The meat of a doner spit stands on loose round plates. As the stack gets thinner, the widest plate is taken away so that the burners can come closer, and this smaller one then carries the meat.

- It lies on a flange 185 mm across that turns with the spit.
- The spit is a flat bar, 12 by 30 mm, through the middle. Its tip is held from above, so the plate must come off sideways while the spit stays in place.
- It must turn with the bar.
- It carries a stack up to 310 mm across, about 43 kg.
- A 2 mm plate may lie between it and the meat: the widest one, 430 mm across, with a stack of up to 90 kg.
- Food contact, fat, heat, scrubbing every night.
- Volume: 300 a year.

To leave sideways past a standing bar, the plate needs a slot from its middle to its rim. The slot is 12.4 mm wide, 0.2 mm clear on each side of the bar's flats, so the bar also turns the plate. It ends 15.2 mm beyond the centre, so the plate is centred when it is pushed home. Further out it widens to 20.4 mm, then opens into a mouth at the rim, so the plate is easy to start back onto the bar.

The diameter is 310 mm, as wide as the stack that it carries. It overhangs the flange by 62 mm. With 43 kg spread over it, a strip at the flange's edge sees about 24 MPa in 2 mm sheet. Under the widest plate with 90 kg it sees at most about 130 MPa, even if it takes all the bending alone. 304 yields at about 205 MPa, so it stays flat and is light to wash. Laser cutting 304 does the whole outline in one step, with a 7 mm hole near the rim.

The part in OpenSCAD (millimetres):

```openscad
// Under plate.

$fn = 360;

SPIT_BAR = [12, 30];
UNDER_PLATE_D = 310;
PLATE_T = 2;

d = UNDER_PLATE_D;
half = SPIT_BAR[0] / 2 + 0.2;
r = d / 2;

module window() {
    polygon([
        [-half, -15.2], [half, -15.2],
        [half, r - 66], [half + 4, r - 64],
        [half + 4, r - 8], [half + 12, r + 2],
        [-half - 12, r + 2], [-half - 4, r - 8],
        [-half - 4, r - 64], [-half, r - 66]
    ]);
}

linear_extrude(height = PLATE_T)
    difference() {
        circle(d = d);
        window();
        translate([-half - 20, 16 - r]) circle(d = 7);
    }
```
